- Needed: 60 a year, to turn the mast of a palletiser, back and forth all day.
- Datum: the shoulder of the gearbox shaft, which points down. The shoulder is 50 mm across. The shaft below it is 40 mm in diameter and 73 mm long, with a 12 x 8 x 63 mm key and an M8 thread in its end.
- It drives an outer ring gear of module 4, 20° and 108 teeth, 256 mm between axes. The ring's teeth lie 34 to 76 mm below the shoulder.
- The mast's foot, a disc, turns 51 mm from the shaft's axis, 12 to 34 mm below the shoulder. A lug on it passes 31 mm from the axis, 19 to 32 mm below the shoulder.
- A fixed plate lies 82 mm below the shoulder.
- Peak torque is 241 N m, in both directions.
- Grease lubrication, dusty air.

Module 4 and 256 mm between axes give 20 teeth. At the 40 mm pitch radius the peak torque makes 6.0 kN. Over a 40 mm face, with a form factor of 0.32, the tooth root sees about 118 MPa. That is modest, but each of the 20 teeth goes through the mesh thousands of times a day, so wear decides: 16MnCr5, hobbed, case-hardened, then ground in the bore.

The teeth sit at the lower end, and a 56 mm hub fills the 34 mm up to the shoulder. The hub clears the foot's lug by 3 mm, leaves 4.7 mm over the keyway and lets the key work along its full length. The tooth tips pass the mast's foot by 7 mm.

The pinion is 74 mm long, 1 mm more than the shaft. An end washer therefore clamps the pinion against the shoulder and not the shaft's end. The washer is 6 mm thick and has a sunk screw, which leaves 2 mm above the fixed plate.

CAD program (CadQuery, mm):

```python
"""Slew pinion."""

import math
import cadquery as cq

LEAD_IN = 0.5
KEY = {14: (5, 5, 3), 19: (6, 6, 3.5), 20: (6, 6, 3.5), 22: (8, 7, 4), 25: (8, 7, 4), 40: (12, 8, 5)}  # DIN 6885 by shaft: width, height, depth in the shaft
SLEW_MODULE = 4
SLEW_TEETH = 20
SLEW_FACE = 40
BACKLASH = 0.1  # on each wheel
WORM_SHAFT = 78
PINION_FILLET = 0.5


def polar(radius, angle):
    return radius * math.cos(math.radians(angle)), radius * math.sin(math.radians(angle))


def gear_section(module, teeth, z):
    """Involute teeth of 20 degrees, one of them on +x."""
    pitch, pressure = module * teeth / 2, math.radians(20)
    base, tip, root = pitch * math.cos(pressure), pitch + module, pitch - 1.25 * module

    def half(r):
        roll = math.acos(min(base / r, 1))
        return math.degrees((math.pi / 2 - BACKLASH / module) / teeth + math.tan(pressure) - pressure - math.tan(roll) + roll)

    foot = root + 0.55 * module
    flare = math.degrees(0.5 * module / root)
    section = cq.Workplane("XY", origin=(0, 0, z)).moveTo(*polar(root, -half(foot) - flare))
    for k in range(teeth):
        mid = 360 * k / teeth
        section = (
            section
            .threePointArc(polar(root + 0.16 * module, mid - half(foot) - 0.3 * flare), polar(foot, mid - half(foot)))
            .lineTo(*polar(base, mid - half(base)))
            .threePointArc(polar(pitch, mid - half(pitch)), polar(tip, mid - half(tip)))
            .threePointArc(polar(tip, mid), polar(tip, mid + half(tip)))
            .threePointArc(polar(pitch, mid + half(pitch)), polar(base, mid + half(base)))
            .lineTo(*polar(foot, mid + half(foot)))
            .threePointArc(polar(root + 0.16 * module, mid + half(foot) + 0.3 * flare), polar(root, mid + half(foot) + flare))
        )
        if k < teeth - 1:
            section = section.lineTo(*polar(root, mid + 360 / teeth - half(foot) - flare))
    return section.close()


def keyway_reach(shaft):
    _, high, deep = KEY[shaft]
    return shaft / 2 + high - deep + 0.3


face, length = SLEW_FACE, WORM_SHAFT - 4
bore, hub = 40, 56
reach = keyway_reach(bore)
keyway = (
    cq.Workplane("XY")
    .center(reach / 2, 0)
    .rect(reach, KEY[bore][0])
    .extrude(-length)
    .edges("|Z")
    .fillet(PINION_FILLET)
)

wheel = (
    cq.Workplane("XY")
    .circle(hub / 2)
    .extrude(face - length)
    .faces(">Z")
    .edges()
    .chamfer(1)
    .union(gear_section(SLEW_MODULE, SLEW_TEETH, -length).extrude(face))
    # the corner between hub and teeth
    .edges(cq.selectors.NearestToPointSelector((0, 0, face - length)))
    .fillet(PINION_FILLET)
    # an H7 bore with its lead-in
    .faces(">Z")
    .workplane(origin=(0, 0, 0))
    .cskHole(bore, bore + 2 * LEAD_IN, 90)
    .cut(keyway)
)

result = wheel
```
